Last gear of a micro servo: it turns the horn and limits the travel. Heights are from the wheel's underside, on the output axis.

- Driving pinion: 7 teeth, module 0.4, 20°, shift 0.55, tip Ø3.9, from -0.25 to 3.75, 6.1 mm away toward +x. Ratio 22:7.
- Shaft: Ø1.4, tip at 3.65, with a flat 1.1 across over the top 2 mm. It must turn with the gear; a loose gear below ends at -0.1.
- Case: room radius 5.0, roof at 4.05, bearing bore Ø4.9 up to 6.25. A track round the bore, radius 3.9 and roof at 5.25, spans 220° centred on -x; beyond its ends, blocks hang 0.4 below the roof from radius 2.9 outward. Stop at ±95°.
- Horn: 21 teeth, 4.8 mm, above 6.25, with a 2 mm thread-forming screw.

Stall is 0.167 N·m; a third of it lasts. Damp air, a little grease. 500,000 a year.

Wheel, journal, spline and stop are one acetal moulding, so no joint lies between the teeth and the horn. Acetal holds its size in damp air and runs well in a plain bore.

The wheel has 22 teeth, Ø9.84 over the tips and 3.5 mm of face. At stall the teeth carry 0.167 / 0.00413 = 40 N, which leaves little margin, so the face fills most of the height under the roof. A Ø4.84 journal leaves 0.06 mm of play.

The lug is 30° wide, which gives 95° each way in the track. It has two steps, to bear on both the hanging blocks and the track's ends, together about 2 mm².

The bore is 0.015 mm tight along the shaft's flatted end and bottoms on its tip. Above 1.8 mm of solid plastic comes the horn screw's pilot, Ø1.6 and 4 mm deep. A ring 2.2 mm deep is cored round the hub to thin the section.

The part in CadQuery (millimetres):

```python
"""Output gear. Its origin is the wheel's underside; the constants' levels, such as STEM_TOP, count from the servo's underside, 19.15 lower."""

import math
import cadquery as cq

THIN_WALL = 1
UPPER_SEAM = 14.7
TOWER_TOP = 24.2
COLLAR_TOP = 25.4
STACK_CENTRES = 6.1
MOTOR_CENTRES = 5.8
MESHES = [
    (0.2, 9, 49, 0.6, 1.19, 5, MOTOR_CENTRES),
    (0.25, 10, 39, 0.15, 1.56, 5, STACK_CENTRES),
    (0.3, 10, 30, 0.3, 1.9, 4.75, STACK_CENTRES),
    (0.4, 7, 22, 0.55, 1.95, 4.92, STACK_CENTRES),
]
PRESSURE_ANGLE, BACKLASH, ROOT_ROUND = 20, 0.1, 0.35  # backlash and height of the round root in modules
TIP_ROOM = 0.06  # under every tooth tip
WHEEL_FACE = [0.8, 0.9, 1.8, 3.5]  # first, second, third and output wheel
BOSS_H = 0.2
WHEEL_GAP = 0.25
WHEEL_Z = [UPPER_SEAM + BOSS_H + sum(WHEEL_FACE[:k]) + k * WHEEL_GAP for k in range(len(WHEEL_FACE))]
END_FLOAT = 0.1
WELL_DEEP = 0.3
TOWER_CEILING = TOWER_TOP - THIN_WALL
SPLINE_D, SPLINE_TOP, SPLINE_EDGE = 4.8, 28.6, 1
SPLINE_TEETH, SPLINE_ROOT, HORN_PILOT, HORN_DEEP = 21, 4.4, 1.6, 4
JOURNAL_D = 4.84
THRUST_D = 5.6
LUG_ANGLE = 30
LUG_R = 4.8
LUG_GAP = 0.15
TRACK_R, TRACK_TOP = 3.9, COLLAR_TOP - THIN_WALL
HUB_D, CORED_D, CORED_DEEP, GATE_RING_D = 3.4, 5.6, 2.2, 7.5  # underside of the output wheel, with a ring well for its gates
KEY_PRESS, STEM_SLIP = 0.015, 0.01  # tight along the shaft's flatted end only, so that the gear pulls off with about 30 N
STEM_D = 1.4
STEM_FLAT = 1.1
STEM_KEY = 2
STEM_TOP = 22.8


def polar(r, angle):
    return r * math.cos(angle), r * math.sin(angle)


def involute(angle):
    return math.tan(angle) - angle


def flatted(d, across, height):
    """A round bar with one flat, which faces +x."""
    bar = cq.Workplane("XY").circle(d / 2).extrude(height)
    return bar.cut(cq.Workplane("XY").center(across, 0).rect(d, d).extrude(height))


def sector(inner, outer, start, end, z):
    """The outline of a piece of a ring, at height z."""
    a, m, b = (math.radians(t) for t in (start, (start + end) / 2, end))
    return (
        cq.Workplane("XY", origin=(0, 0, z))
        .moveTo(*polar(inner, a))
        .threePointArc(polar(inner, m), polar(inner, b))
        .lineTo(*polar(outer, b))
        .threePointArc(polar(outer, m), polar(outer, a))
        .close()
    )


def gear_outline(module, teeth, shift, root, tip, first):
    """Involute teeth with round roots, between two radii; the first tooth points along the angle first."""
    pressure, pitch = math.radians(PRESSURE_ANGLE), math.tau / teeth
    base, foot = module * teeth / 2 * math.cos(pressure), root + ROOT_ROUND * module
    thick = (math.pi / 2 + 2 * shift * math.tan(pressure) - BACKLASH / 2) / teeth + involute(pressure)
    radii = [foot + (tip - foot) * (k / 4) ** 1.5 for k in range(5)]
    flank = [(r, thick - involute(math.acos(base / r))) for r in radii]
    low, high = flank[0][1], flank[-1][1]
    outline = cq.Workplane("XY").moveTo(*polar(foot, math.radians(first) - low))
    for k in range(teeth):
        turn = math.radians(first) + k * pitch
        outline = (
            outline.spline([polar(r, turn - half) for r, half in flank[1:]], includeCurrent=True)
            .threePointArc(polar(tip, turn), polar(tip, turn + high))
            .spline([polar(r, turn + half) for r, half in flank[-2::-1]], includeCurrent=True)
            .threePointArc(polar(root, turn + pitch / 2), polar(foot, turn + pitch - low))
        )
    return outline.close()


def wheel_outline(mesh, toward):
    """A gap faces the pinion; the shift is what the centres leave over."""
    module, small, teeth, small_shift, small_tip, tip, centres = MESHES[mesh]
    pressure = math.radians(PRESSURE_ANGLE)
    working = math.acos(module * (small + teeth) / 2 * math.cos(pressure) / centres)
    shift = (involute(working) - involute(pressure)) * (small + teeth) / 2 / math.tan(pressure) - small_shift
    return gear_outline(module, teeth, shift, centres - small_tip - TIP_ROOM, tip, toward + 180 / teeth)


face, shoulder = WHEEL_FACE[3], TOWER_CEILING - END_FLOAT - WHEEL_Z[3]
pitch, top = math.tau / SPLINE_TEETH, SPLINE_TOP - WHEEL_Z[3]

# Spline with a rounded end, on the journal that runs in the collar.
corners = ((SPLINE_ROOT, -0.42), (SPLINE_D, -0.14), (SPLINE_D, 0.14), (SPLINE_ROOT, 0.42))
gear = (
    cq.Workplane("XY", origin=(0, 0, COLLAR_TOP - WHEEL_Z[3]))
    .polyline([polar(d / 2, (k + part) * pitch) for k in range(SPLINE_TEETH) for d, part in corners])
    .close()
    .extrude(SPLINE_TOP - COLLAR_TOP)
)
crown_r = SPLINE_D / 2 + 0.05
crown = (
    cq.Workplane("XZ")
    .moveTo(0, 0)
    .lineTo(crown_r, 0)
    .lineTo(crown_r, top - SPLINE_EDGE)
    .tangentArcPoint((crown_r - SPLINE_EDGE, top), relative=False)
    .lineTo(0, top)
    .close()
    .revolve(360, (0, 0, 0), (0, 1, 0))
)
gear = gear.intersect(crown)
gear = gear.union(cq.Workplane("XY").circle(JOURNAL_D / 2).extrude(COLLAR_TOP - WHEEL_Z[3]))

# Wheel, thrust shoulder and stop lug
gear = gear.union(wheel_outline(3, 0).extrude(face))
gear = gear.union(cq.Workplane("XY").circle(THRUST_D / 2).extrude(shoulder))
for reach, roof in ((LUG_R, TOWER_CEILING), (TRACK_R - END_FLOAT, TRACK_TOP)):
    lug = sector(SPLINE_ROOT / 2, reach, 180 - LUG_ANGLE / 2, 180 + LUG_ANGLE / 2, face)
    gear = gear.union(lug.extrude(roof - LUG_GAP - WHEEL_Z[3] - face))
for d, deep in ((GATE_RING_D, WELL_DEEP), (CORED_D, CORED_DEEP)):
    gear = gear.cut(cq.Workplane("XY").circle(d / 2).circle(HUB_D / 2).extrude(deep))

# Keyed bore that bottoms on the tip of the shaft, and the pilot of the horn screw
gear = gear.cut(flatted(STEM_D - KEY_PRESS, STEM_FLAT - KEY_PRESS, STEM_TOP - WHEEL_Z[3]))
gear = (
    gear.copyWorkplane(cq.Workplane("YX"))
    .pushPoints([(0, 0)])
    .cskHole(STEM_D + STEM_SLIP, STEM_D + 0.3, 60, STEM_TOP - STEM_KEY + END_FLOAT - WHEEL_Z[3])
)
gear = (
    gear.copyWorkplane(cq.Workplane("XY", origin=(0, 0, top)))
    .pushPoints([(0, 0)])
    .cskHole(HORN_PILOT, HORN_PILOT + 0.4, 90, HORN_DEEP)
)

result = gear
```
